The robot's felt-tip marker rides in this tube, which floats up and down so that the nib follows the paper. Datum: nib tip in the normal position, z up.

- Marker: 8 g, barrel 12 mm, shoulder at z = 28 over a 9.5 mm nose. A child pushes it in from above and pulls it out. The paper pushes up with at most 0.36 N, and must not shift it in the tube.
- Below: a cup in the base, 15.5 mm across, floor at z = 23.8. The tube lands there after sinking 3 mm.
- Above: a guide bore of 15.4 mm from about z = 81, closed by a stop at z = 86. The tube meets it after rising 1.5 mm.
- Spring: 16.0 mm inside, 17.4 outside, pressing down at z = 58.8 with 0.18 N.
- Gearboxes stand 11.5 mm from the axis on both sides, up to z = 49.

It must slide freely without grease, for 60,000 robots a year.

Acetal suits both halves of the job: it slides dry, and it makes lasting spring fingers.

The two stops fix the ends at z = 26.8 and 84.5. A ledge with a 10 mm hole passes the nose and stops the shoulder at z = 28. The top is 15.1 mm across just below its chamfer and runs in the guide bore with about 0.2 mm a side. An 18 mm flange carries the spring, and the tube above it centres the coils.

Three slots, 27 mm long, turn the lower end into fingers. Each has a pad that stands 0.35 mm into the barrel's path, with a ramp above it. I estimate a grip of 1 N, to be tested: about three times the paper's push, yet easy to pull.

The pads miss a marker that is put in while the robot stands on a table. The empty tube lies on the cup's floor, with its ledge at z = 25, but the nib meets the table with the shoulder still at z = 28. The marker then stops 3 mm short, above the pads, and nothing grips it. Taller pads would only hold it there, with the tube on the cup's floor and unable to sink with the paper. So the marker is put in with the robot held up, and I ask for this line in the robot's instructions: "Hold the robot up off the table and push the marker in as far as it goes." The cup's floor then takes the push, the shoulder reaches the ledge and the pads grip. The nib stands 3 mm below the wheels until the robot is set down, when the table lifts marker and tube together. If a child forgets, the marker stays loose and presses on the paper with only its own weight, 0.08 N, until the robot is lifted and the marker pushed home.

The slots taper from 4.4 to 1.2 mm. Each side leans 3.4 degrees, so the mould's steel blades close on the core pin without rubbing. The bore widens upward, and the core draws out that way.

The model, in CadQuery:

```python
"""Marker tube. The marker's shoulder rests on the ledge at its foot, where three fingers grip the barrel; the spring bears on its flange."""

import cadquery as cq

MARKER_D = 12
MARKER_SHOULDER = 28
TUBE_Z = (26.8, 84.5)
TUBE_FLANGE = (18, 57.4, 58.8)
TUBE_SLOT, PAD_GRIP, PAD_WIDTH, PAD_LENGTH = 27, 0.7, 2.4, 1.6  # three long fingers, whose pads hold the barrel with about 1 N
SLOT_FOOT, SLOT_TOP, SLOT_ANGLE = 4.4, 1.2, 90  # the slots between them taper, so that the mould shuts at over 3 degrees

(foot, top), (flange, under, over), r = TUBE_Z, TUBE_FLANGE, MARKER_D / 2
grip, pad_top = r - PAD_GRIP / 2, MARKER_SHOULDER + PAD_LENGTH

part = (
    cq.Workplane("XZ")
    .polyline([(5, foot), (r + 1.15, foot), (r + 1.45, under), (flange / 2, under), (flange / 2, over), (r + 1.9, over), (r + 1.55, top - 0.6),
               (r + 1.25, top), (r + 0.64, top), (r + 0.05, MARKER_SHOULDER), (5, MARKER_SHOULDER)])
    .close()
    .revolve(360, (0, 0, 0), (0, 1, 0))
)
pad = (
    cq.Workplane("XZ")
    .polyline([(grip, MARKER_SHOULDER - 0.5), (r + 0.5, MARKER_SHOULDER - 0.5), (r + 0.5, pad_top + 2.6), (grip, pad_top)])
    .close()
    .extrude(PAD_WIDTH / 2, both=True)
)
for i in range(3):
    part = part.union(pad.rotate((0, 0, 0), (0, 0, 1), 30 + i * 120))
slot = (
    cq.Workplane("YZ")
    .workplane(offset=3)
    .polyline([(-SLOT_FOOT / 2, foot), (SLOT_FOOT / 2, foot), (SLOT_TOP / 2, foot + TUBE_SLOT), (-SLOT_TOP / 2, foot + TUBE_SLOT)])
    .close()
    .extrude(7)
)
for i in range(3):
    part = part.cut(slot.rotate((0, 0, 0), (0, 0, 1), SLOT_ANGLE + i * 120))

result = part
```
